This rail guides a roller chain whose pins carry circuit boards by their edges. Datum: x from the infeed end, y outward from the chain's inner face, z from the boards' underside.

- Chain 6.2 wide, 6 high, centred at z = −1.15; 2.3 mm pins reach from y = −7 to 7.05. Boards are guided at y = −2.
- Length 1,501.
- At y = 30, z = −5 and −35, M5 screws hold two supports (x = 411 and 911, ±15), a 4.6 kg drive (1,246 ±15), a cup (710 ±36) and a joint plate (23 and 36).
- Chain wheel: M6 at x = 1,476, z = −21.5.
- Wear strips: M3 at x = 349, 869 and 1,389, z = −10.15; M4 from below at 246, 696 and 1,146.
- Sensors on top: M3 at x = 531 and 1,391, ±12.5.
- End cap: two M4, 18 apart.
- Solvent mist. 120 a year.

The chain needs the same guiding shape along 1.5 m, and many parts clamp on from outside. An extrusion gives both at once, in 6063-T6, sawn and drilled.

The section is 50 mm high. A lip and a shoulder at its top guide the upper edges of the chain's plates with 0.3 mm play, and the pins pass 0.3 mm beneath them. The lip's outer side, at y = −2, guides the boards. A 10 mm web takes the wheel's thread, the wear strips and the end cap.

Two T-slots in the outer face hold nut bars for all M5 screws, so supports, drive and cup need no holes of their own. A cavity between the slots saves metal.

The rail runs 590 mm past its last support. With the drive and half a 3 kg board at the tip, and about 210,000 mm⁴, the end sags roughly 0.3 mm.

CAD program (build123d, mm):

```python
"""Front track. The origin lies at the middle of its length and height, on the chain's inner face: x = 750.5, z = -20 from the brief's datum. Outward is -y.
Places such as TRACK_END and TRANSFER_Z are the machine's: x is 661 less and z 900 more than in the brief."""

import math
from build123d import *

UP = (0, 0, 1)
DOWN = (0, 0, -1)
LEFT = (-1, 0, 0)
RIGHT = (1, 0, 0)
BELOW = (Align.CENTER, Align.CENTER, Align.MAX)
PITCH = {2.5: 0.45, 3: 0.5, 4: 0.7, 5: 0.8, 6: 1, 8: 1.25, 12: 1.75, 16: 2}  # ISO 261 coarse
TRANSFER_Z, TRACK_Z, TRACK_H, TRACK_W = 900, 880, 50, 30
GUIDE_LIP = 2
CHAIN_PLAY = 0.3
TRACK_TIP, TRACK_JOINT = -944, -661
TRACK_END, IDLER_SETBACK = 840, 25  # out through the hood, to meet the next machine
CHAIN_ROOM, TRACK_WEB, TRACK_LIP, SLOT_ROWS, SLOT_MOUTH, SLOT_LIP = 8, 10, 2.5, (-15, 15), 5.4, 2.5
NUT_BAR = (9, 5)
CHAIN_PITCH = 6.35
CHAIN_H = 6
CHAIN_PLATE = 1.5
CHAIN_INNER = 3.2
CHAIN_PIN = 2.3
CHAIN_W, CHAIN_Z = 2 * CHAIN_PLATE + CHAIN_INNER, TRANSFER_Z - CHAIN_PIN / 2
TEETH = 20
PITCH_R = CHAIN_PITCH / 2 / math.sin(math.pi / TEETH)
OUTFEED_IDLER = (TRACK_END - IDLER_SETBACK, CHAIN_Z - PITCH_R)
STRIP_TOP = CHAIN_Z - CHAIN_H / 2
STRIP_SCREW_DROP = 6
UPPER_STRIP = dict(x=-52, length=1682, screws=(-780, -260, 260, 780))
LOWER_STRIP = dict(x=-190, length=1400, screws=(-675, -225, 225, 675))
PHOTOCELL_X, PHOTOCELL_HOLES = -920, 25
WORK_CELL_X, EXIT_CELL_X = -130, 730  # on the front track
CAP_SCREWS = (-9, 9)


def facing(at, way, along=None):
    """A place whose z points along way. On a wall, y points up."""
    return Location(Plane(at, x_dir=along or (Vector(UP).cross(Vector(way)) if not way[2] else RIGHT), z_dir=way))


def about(size, middle=0):
    return middle - size / 2, middle + size / 2


def holes(places, way, d, depth):
    """Holes into the face that looks along way."""
    with Locations(*[facing(p, way) for p in places]):
        Cylinder(d / 2, depth, align=BELOW, mode=Mode.SUBTRACT)


def tapped(places, way, d, depth, pitch=None):
    """Blind threads, with the tap drill three pitches deeper."""
    pitch = pitch or PITCH[d]
    holes(places, way, d, depth)
    holes(places, way, round(d - pitch, 1), depth + 3 * pitch)


WEB_Y = CHAIN_ROOM + TRACK_WEB / 2
CELLS = ((1, PHOTOCELL_X), (-1, WORK_CELL_X), (-1, EXIT_CELL_X))  # hand, x


def track_section(hand):
    """Seen along x, from the chain's inner face outward. The carrying run lies between the guide lip and a shoulder, and its pins pass under both."""
    top, over_pins, slot_depth = TRACK_H / 2, TRANSFER_Z + CHAIN_PLAY - TRACK_Z, NUT_BAR[1] + 1
    band = lambda v0, v1, z0, z1: Pos(hand * (v0 + v1) / 2, (z0 + z1) / 2) * Rectangle(v1 - v0, z1 - z0, mode=Mode.PRIVATE)
    with BuildSketch(mode=Mode.PRIVATE) as section:
        add([band(CHAIN_ROOM, TRACK_W, -top, top), band(-GUIDE_LIP, CHAIN_ROOM, top - TRACK_LIP, top)])
        add([band(-GUIDE_LIP, -CHAIN_PLAY, over_pins, top), band(CHAIN_W + CHAIN_PLAY, CHAIN_ROOM, over_pins, top)])
        add(band(CHAIN_ROOM + TRACK_WEB, TRACK_W - SLOT_LIP, *about(15)), mode=Mode.SUBTRACT)
        for z in SLOT_ROWS:
            add(band(TRACK_W - SLOT_LIP - slot_depth, TRACK_W - SLOT_LIP, *about(NUT_BAR[0] + 0.4, z)), mode=Mode.SUBTRACT)
            add(band(TRACK_W - SLOT_LIP, TRACK_W, *about(SLOT_MOUTH, z)), mode=Mode.SUBTRACT)
    return section.sketch


hand = -1
x0 = TRACK_JOINT
x1 = TRACK_END
idler = OUTFEED_IDLER

mid = (x0 + x1) / 2
within = lambda strip: [strip["x"] + u - mid for u in strip["screws"] if x0 < strip["x"] + u < x1]
with BuildPart() as rail:
    extrude(Plane.YZ * track_section(hand), (x1 - x0) / 2, dir=RIGHT, both=True)
    holes([(idler[0] - mid, hand * CHAIN_ROOM, idler[1] - TRACK_Z)], (0, -hand, 0), 6, TRACK_WEB)
    tapped([(x, hand * CHAIN_ROOM, STRIP_TOP - STRIP_SCREW_DROP - TRACK_Z) for x in within(UPPER_STRIP)], (0, -hand, 0), 3, 7)
    tapped([(x, hand * WEB_Y, -TRACK_H / 2) for x in within(LOWER_STRIP)], DOWN, 4, 9.5)
    end, way = (x0, LEFT) if x0 == TRACK_TIP else (x1, RIGHT)
    tapped([(end - mid, hand * WEB_Y, z) for z in CAP_SCREWS], way, 4, 10.5)
    for cell in [x for side, x in CELLS if side == hand and x0 < x < x1]:
        tapped([(x - mid, hand * WEB_Y, TRACK_H / 2) for x in about(PHOTOCELL_HOLES, cell)], UP, 3, 9.5)

result = rail.part
```
